- Sits on a Ø10 gear shaft in a robot's wrist, between two pairs of ball bearings, 10 x 19 x 5 each.
- The outer rings bear on the ends of a 20 mm long land inside the bearing sleeve. The land's bore is Ø17.
- The inner rings are about Ø13.3 outside. A lock nut on the shaft clamps them together through this part.
- The bearings must run without play, since play shows at the welding wire. Each wrist is set individually by a fitter.
- Clamp force: allow 2 kN. Speed: up to about 480 rpm, turning with the shaft.
- Greased room, sealed.
- 100 a year.

Only the inner rings may be touched, so the outside has to stay below 13.3 mm. I make it Ø13, which also leaves 2 mm to the sleeve's land all round. The bore is 10.1 mm, a free fit on the shaft: the end faces do the work, and the bore must not fight them.

Length sets the preload. I start from 20.2 mm, which is 0.2 mm more than the land between the outer rings. The fitter takes a little off one face until the tightened nut draws the inner rings together and the play is gone. A plain ring with two square faces makes that easy.

The extra 0.2 mm is stock for this. The play is worth only a few hundredths of a millimetre of length, so a ring turned 0.1 mm shorter than its land is already too short, and the nut would press the balls hard into their races. With ring and land each held to ±0.1 mm, the shortest ring and the longest land both measure 20.1 mm, and the fitter can still dress the ring down.

Turned C45 is strong and stiff enough: 2,000 N over 52.6 mm² is 38 MPa, which shortens the ring by 0.004 mm. It is turned and bored from bar, with no hardening, so that the face can still be dressed at the bench.

CAD program (CadQuery, mm):

```python
"""Bearing spacer."""

import cadquery as cq

WRIST_BOTTOM = -100

ROLLER_TOP = WRIST_BOTTOM + 16
SLEEVE_TOP = ROLLER_TOP + 56
GEAR_HIGH = ROLLER_TOP + 14
TWIST_R = 5
TWIST_WIDTH = 5
SLEEVE_IN = GEAR_HIGH + 2 + 2 * TWIST_WIDTH
SLEEVE_OUT = SLEEVE_TOP - 2 * TWIST_WIDTH
DRESSING = 0.2  # stock on the length, for the fitter to take off
SPACER_PROFILE = [(TWIST_R + 0.05, SLEEVE_IN), (6.5, SLEEVE_IN), (6.5, SLEEVE_OUT + DRESSING), (TWIST_R + 0.05, SLEEVE_OUT + DRESSING)]

# its length is fitted so that the nut preloads the bearings
spacer = cq.Workplane("XZ").polyline(SPACER_PROFILE).close().revolve(360, (0, 0, 0), (0, 1, 0))

result = spacer
```
